The last stage of a breaker's latch is a shaft that holds back a claw and lets it go when turned by 16°. It turns in 6 mm holes in two frames, each 3 mm thick, with inner faces 56 mm either side of the mid-plane. The claw is 6 mm thick and lies on the mid-plane; its tail presses toward the shaft's axis with 125 N, from 5.97 mm away, and swings on a 40 mm radius, its end 0.3 mm past the axis. A 4 mm trip lever, 24.5 mm to the right of the mid-plane, must turn with the shaft; a plunger pushes it with about 48 N, 24 mm from the axis. A loose sleeve, 27.1 mm long with a 12.6 mm bore, sits on the shaft between the lever and the right frame. A return spring pulls on a 3 mm peg 15 mm to the left. Greased faces have a friction of about 0.15. Annual quantity: 2,000.

A half-shaft suits this: the claw's force passes close to the axis, so it resists the turn only by friction.

- **Latch notch:** 12 mm wide for the 6 mm claw. Its floor lies 0.8 mm beyond the axis, which leaves 0.5 mm over the tail at 16°. When latched, the edge covers the tail by about 1.2 mm, and some 11° frees it.
- **Journals:** 5.94 mm. They drag with 0.15 × 125 × 3 = 56 Nmm; at the body's 11.94 mm it would be twice that.
- **Length:** 111.2 mm between shoulders, so 0.4 mm is free at each frame.
- **Lever's seat:** a flat 4.5 mm from the axis, open to the right-hand end. The lever slides on, cannot turn, and stops at the step where the flat begins. The sleeve follows it and keeps it there, with 0.4 mm of play.
- **Peg:** a 3 mm cross hole.

The shaft is turned from 42CrMo4, and notch, flat and hole are cut while it is soft. It is then hardened and ground, since the claw slides off its edge under load.

CAD program (FreeCAD, mm):

```python
"""Trip shaft. A half-shaft latch: turned, its notch lets the claw's tail pass."""

import FreeCAD as App
import Part
from FreeCAD import Vector

THICK = 6
PLAY = 0.2
SHAFT = 12
FIT = 0.06
FRAME_X = 56
FRAME_T = 3
TRIP_X = 24.5
TRIP_FLAT = 4.5
TRIP_JOURNAL = 6
PEG = 3
PEG_REACH = 18
RETURN_X = THICK / 2 - PEG_REACH


def stepped(steps, start=0):
    """A round piece from steps (diameter, length) along z."""
    cylinders = []
    for d, length in steps:
        cylinders.append(Part.makeCylinder(d / 2, length, Vector(0, 0, start)))
        start += length
    return cylinders[0].multiFuse(cylinders[1:]).removeSplitter()


PIN_CHAMFER = 0.4
TRIP_SHAFT = [(SHAFT - FIT, FRAME_X - 2 * PLAY), (TRIP_JOURNAL - FIT, FRAME_T + 1.5)]


def pin(half):
    (d, length), ends = half[0], half[1:]
    reach = sum(step[1] for step in half)
    part = stepped(ends[::-1] + [(d, 2 * length)] + ends, start=-reach)
    rims = [e for e in part.Edges if abs(abs(e.CenterOfMass.z) - reach) < 1e-4]
    return part.makeChamfer(PIN_CHAMFER, rims)


LATCH_W, LATCH_FLAT = 12, -0.8

part = pin(TRIP_SHAFT).rotated(Vector(0, 0, 0), Vector(0, 0, 1), 180)
latch = Part.makeBox(SHAFT, SHAFT, LATCH_W, Vector(LATCH_FLAT, -SHAFT / 2, -LATCH_W / 2))
flat = Part.makeBox(SHAFT, SHAFT, FRAME_X, Vector(TRIP_FLAT, -SHAFT / 2, TRIP_X))
peg_hole = Part.makeCylinder(PEG / 2, SHAFT, Vector(0, -SHAFT / 2, RETURN_X), Vector(0, 1, 0))

result = part.cut(latch).cut(flat).cut(peg_hole)
Part.show(result)
```
